Removable side of a generator cabinet, through which the cabinet is also lifted. Datum: y from the cabinet's middle, z from the ground, x from its centre plane; mm.

- Frame side face x 103.8, flat within y ±226.8; floor underside z 20; lid skirt ends at z 392.
- M4 nuts in the frame: y ±62 and ±186 at z 32 and 383; y ±186 at z 215.
- The frame's shelf rail lies against the inside, z 205 to 230, y ±214.
- Rubber feet under the floor reach out to x 93.
- Pocket handle, 97.8 x 33.8 with 8 corner radius, centred at z 352; four M4 screws on 116 x 20.
- A 400 long stiffening rib is spot welded to the inside before coating, z 318 to 369.
- Safety switch plunger, 6 across, bears on the inside at z 237, y +92 on both sides.
- Lift: 100 N upward on the handle.
- Cooling air leaves here; IP20; -10 to 50 °C.
- Earthed through its screws.
- 1,000 a year, both sides.

The cover has to let air out, hold a handle and pass its 100 N to the frame. It is a 1.21 mm DC01 sheet, laser cut, folded once along the bottom and powder coated, with bare screw seats for earthing.

Ten screws share the lift, on average 10 N each. Their holes are 5 mm, to allow for coat and weld scatter. Should the screws slip, the 11 mm bottom return comes up under the floor after 0.5 mm and lifts there. It ends at x 94, 1 mm outside the feet.

The vents are 6 columns of 25 slots, 32 x 4 mm, about 187 cm² together. The shelf rail shuts two rows, 12 slots in all, which leaves about 172 cm² for the air. A 4 mm slot keeps out the 12.5 mm probe of IP20. The field ends at z 314, below the rib. Between the columns stand 14 mm webs, and the switch plunger bears on one of them.

Screws, vents and handle are symmetrical about the middle, so one part serves both sides.

The model, in build123d:

```python
"""Side cover."""

from build123d import *

SIDES = (1, -1)
CUT = Mode.SUBTRACT
WIDTH = 210
HEIGHT = 420
FOOT_H = 20
SHEET, BEND_R, SEAM = 1.21, 2, 0.5
POWDER = 0.2
FRAME_HOLE = 5
FRAME_X = WIDTH / 2 - SHEET
COVER_L, SKIRT, COVER_RETURN = 453, 28, 11
COVER_SCREW_PITCH = 124
UPPER_SCREW_Z = 383
MIDDLE_SCREW_Z = 215
LOWER_SCREW_Z = 32
SCREW_ROW = [(k - 1.5) * COVER_SCREW_PITCH for k in range(4)]
SCREW_PAIR = SCREW_ROW[::3]
HANDLE_Z, HANDLE_CUT, HANDLE_R = 352, (98, 34), 8
HANDLE_SCREW_PITCH = (116, 20)
HANDLE_SCREWS = [(s * HANDLE_SCREW_PITCH[0] / 2, t * HANDLE_SCREW_PITCH[1] / 2) for s in SIDES for t in SIDES]
SLOT_W = 4
SIDE_SLOT_L, SIDE_VENT_PITCH, SIDE_VENT_COUNT, SIDE_VENT_Z = 32, (46, 10), (6, 25), 192


def cut_out(size, r):
    """A panel opening that has this size once it is coated."""
    RectangleRounded(*(side + POWDER for side in size), r)


def folded(plane, *corners, t=SHEET, r=BEND_R):
    """The section of a folded sheet, from the corners of its outer face, taken anticlockwise."""
    outer = [Vector(c) for c in corners]
    normals = [(b - a).normalized().rotate(Axis.Z, 90) for a, b in zip(outer, outer[1:])]
    shifts = [normals[0], *(a + b for a, b in zip(normals, normals[1:])), normals[-1]]
    inner = [p + s * t for p, s in zip(outer, shifts)]
    with BuildSketch() as sketch:
        Polygon(*outer, *inner[::-1], align=None)
        for face, radius in ((inner, r), (outer, r + t)):
            fillet([sketch.vertices().sort_by_distance(corner)[0] for corner in face[1:-1]], radius)
    return plane * sketch.sketch


bottom = FOOT_H - SEAM - SHEET
with BuildPart() as cover:
    extrude(folded(Plane.XZ, (WIDTH / 2 - COVER_RETURN, bottom), (WIDTH / 2, bottom), (WIDTH / 2, HEIGHT - SKIRT - SEAM)), COVER_L / 2, both=True)
    with BuildSketch(Plane.YZ.offset(FRAME_X)):
        with Locations((0, SIDE_VENT_Z)), GridLocations(*SIDE_VENT_PITCH, *SIDE_VENT_COUNT):
            SlotOverall(SIDE_SLOT_L, SLOT_W)
        with Locations((0, HANDLE_Z)):
            cut_out(HANDLE_CUT, HANDLE_R)
            with Locations(*HANDLE_SCREWS):
                Circle(FRAME_HOLE / 2)
        with Locations(*[(y, z) for y in SCREW_ROW for z in (LOWER_SCREW_Z, UPPER_SCREW_Z)], *[(y, MIDDLE_SCREW_Z) for y in SCREW_PAIR]):
            Circle(FRAME_HOLE / 2)
    extrude(amount=SHEET, mode=CUT)

result = cover.part
```
